In a dividing head whose drum tilts against an upright, two bolts clamp drum to upright and also stop the swing at each end, which makes 800 bolts a year. Measured from the underside of the lip of a circular T-slot in the iron drum, each bolt passes the 4.5 mm lip, 19.5 mm of upright with an 11 mm hole, a 2 mm washer and a 12 mm M10 × 1.5 nut. The slot's centreline has a 55 mm radius, its neck is 11 mm wide, its chamber 18 mm wide and 11 mm deep with round ends, and the bolt must slide along it when slack, must not turn with the nut, and carries 22.5 kN at 45 N m.

The pull gives 22,500/58 = 388 MPa in an M10 thread, so the bolt is turned from toughened 42CrMo4 bar and blackened.

Its head is milled to the slot's own curve, 17.4 mm wide and about 25 mm long. It slides with 0.6 mm of play, and being longer than the slot is wide it cannot turn with the nut. Its round ends match the ends of the slot, so they land on a surface and not on a corner when the swing stops. At 10.5 mm the head leaves 0.5 mm free in the chamber's depth.

Under the head about 110 mm² bears on the lip, at 205 MPa. The iron takes that because the upright backs the lip.

The shank is 37.5 mm long. The nut starts 26 mm from the head, so 11.5 mm stands in it. The thread covers the last 17 mm and starts 5.5 mm before the nut.

The model, in FreeCAD:

```python
"""Clamp bolt."""

import math

import FreeCAD as App
import Part
from FreeCAD import Vector

CLAMP_R = 55
BOLT_D = 10
BOLT_L = 37.5
HEAD_W, HEAD_H, HEAD_ARC = 17.4, 10.5, 8

# Head: an arc slot about the clamp's axis
end_r = HEAD_W / 2
outer_r, inner_r = CLAMP_R + end_r, CLAMP_R - end_r
s = math.sin(math.radians(HEAD_ARC / 2))
c = math.cos(math.radians(HEAD_ARC / 2))
tip_x, tip_y = CLAMP_R * s + end_r * c, CLAMP_R * c - end_r * s

outer_left = Vector(-outer_r * s, outer_r * c, 0)
outer_right = Vector(outer_r * s, outer_r * c, 0)
inner_right = Vector(inner_r * s, inner_r * c, 0)
inner_left = Vector(-inner_r * s, inner_r * c, 0)

outline = Part.Wire([
    Part.Arc(outer_left, Vector(0, outer_r, 0), outer_right).toShape(),
    Part.Arc(outer_right, Vector(tip_x, tip_y, 0), inner_right).toShape(),
    Part.Arc(inner_right, Vector(0, inner_r, 0), inner_left).toShape(),
    Part.Arc(inner_left, Vector(-tip_x, tip_y, 0), outer_left).toShape(),
])
head = Part.Face(outline).extrude(Vector(0, 0, -HEAD_H))
head.translate(Vector(0, -CLAMP_R, 0))

shank = Part.makeCylinder(BOLT_D / 2, BOLT_L)
top_edges = [e for e in shank.Edges if e.BoundBox.ZMin > BOLT_L - 0.1]
shank = shank.makeChamfer(1, top_edges)

result = head.fuse(shank).removeSplitter()
Part.show(result)
```
